- Upright at a rear corner of a welded steel cabinet on a cart. The cabinet carries a small robot arm.
- Datum: the corner where the cabinet's rear and side planes meet, at the top of the lower rail (z = 0).
- Below: a 40 mm wide steel box tube as rail, its top flat between edges rounded to 4 mm. Above, at z = 237 mm: the 40 x 40 mm corner of the top frame, of box tube with the same rounded edges.
- The 3 mm back sheet butts against the post's inner side, with its outer face 4 mm in from the rear plane.
- A 6 mm flat bar, which carries the side panel, butts against the post's front side, 40 mm forward of the rear plane.
- Worst load: 800 N down and 40 N sideways at the top.
- Workshop air, spatter.
- 400 a year.

The post is a spacer that also offers two flat sides to weld to. A length of 40 x 40 mm S235 box tube does both, sawn square at 237 mm, with no other work on it. At 40 mm it is as wide as the rail below and fills the frame's corner above, so the outer faces run flush. As the edges of rail and frame are rounded, two of the post's walls at each end stand over a groove, 0.5 mm high at the wall's inside and 4 mm at its outside, which the weld must fill. The other two walls meet the flat.

Strength hardly matters. 800 N on about 294 mm² is 2.7 MPa, and 40 N at 237 mm adds 2.7 MPa. The 2 mm wall is chosen for welding, as a thinner one burns through easily. The outside corners have a 4 mm radius, so the flat of the inner side begins exactly where the back sheet's outer face lies, and that joint closes without a gap.

CAD program (FreeCAD, mm):

```python
"""Rear post. Lies along x, with the origin at its middle: as fitted, 118.5 above the rail and 20 in from the cabinet's rear and side planes.
FRAME_Z, RAIL_TOP and CABINET_Z are heights above the floor."""

import FreeCAD as App
import Part
from FreeCAD import Vector

RAIL_W, RAIL_H, TUBE_WALL, TUBE_R = 40, 50, 2, 4
FRAME_Z = 185  # underside of the rails
RAIL_TOP = FRAME_Z + RAIL_H
CABINET_Z = 520
TOP_T = 8
POST_H = CABINET_Z - TOP_T - RAIL_W - RAIL_TOP


def rounded_bar(length, width, height, radius):
    """A bar along x, centred on the origin, with its long edges rounded."""
    bar = Part.makeBox(length, width, height, Vector(-length / 2, -width / 2, -height / 2))
    long_edges = [e for e in bar.Edges if e.BoundBox.XLength > length / 2]
    return bar.makeFillet(radius, long_edges)


length = POST_H
height = RAIL_W
wall = TUBE_WALL

outer = rounded_bar(length, RAIL_W, height, TUBE_R - TUBE_WALL + wall)
inner = rounded_bar(length, RAIL_W - 2 * wall, height - 2 * wall, TUBE_R - TUBE_WALL)
tube = outer.cut(inner)

result = tube
Part.show(result)
```
